Three cloth tabs hold a training glove down across the wearer's palm. Each needs a grip on its underside that the wearer can open and close with one hand.

- The tab lies flat for 38 mm and ends in a full round. The narrow tabs are 15 mm wide, the wide one 28 mm. All are 3 mm soft neoprene.
- An edge of the tab's cloth must stay free all round the part.
- It grips a wrist wrap with a loop-pile face, at whatever place suits the hand.
- The pull is along the tab, at most 15 N.
- It is worn near skin, indoors, and opened at every session.
- One shape must suit all three tabs: 90,000 a year.

The wrap already has a loop face, so the patch is hook tape, 1 mm thick. It is a flat shape in large numbers, and a steel-rule die cuts it in one stroke.

The narrow tab sets the size. A patch of 28 × 11 mm, centred on the flat length, leaves 2 mm of cloth along each side and 5 mm at each end. Corners of 2 mm radius keep that 2 mm margin where the tab's end curves in, and give no sharp point to lift or scratch. The same patch then fits the wide tab with room to spare.

The hooked area is about 305 mm², so 15 N is 4.9 N/cm² in shear. That should suit ordinary hook tape, but the grip after many openings has to be tested with the chosen wrap.

The part in CadQuery (millimetres):

```python
"""Hook patch."""

import cadquery as cq

LINING = 1  # stretch knit of the mirror glove's pocket and thumb, and hook tape
TAB_PATCH = (28, 11)

result = (
    cq.Workplane("XY")
    .rect(*TAB_PATCH)
    .extrude(-LINING)
    .edges("|Z")
    .fillet(2)
)
```
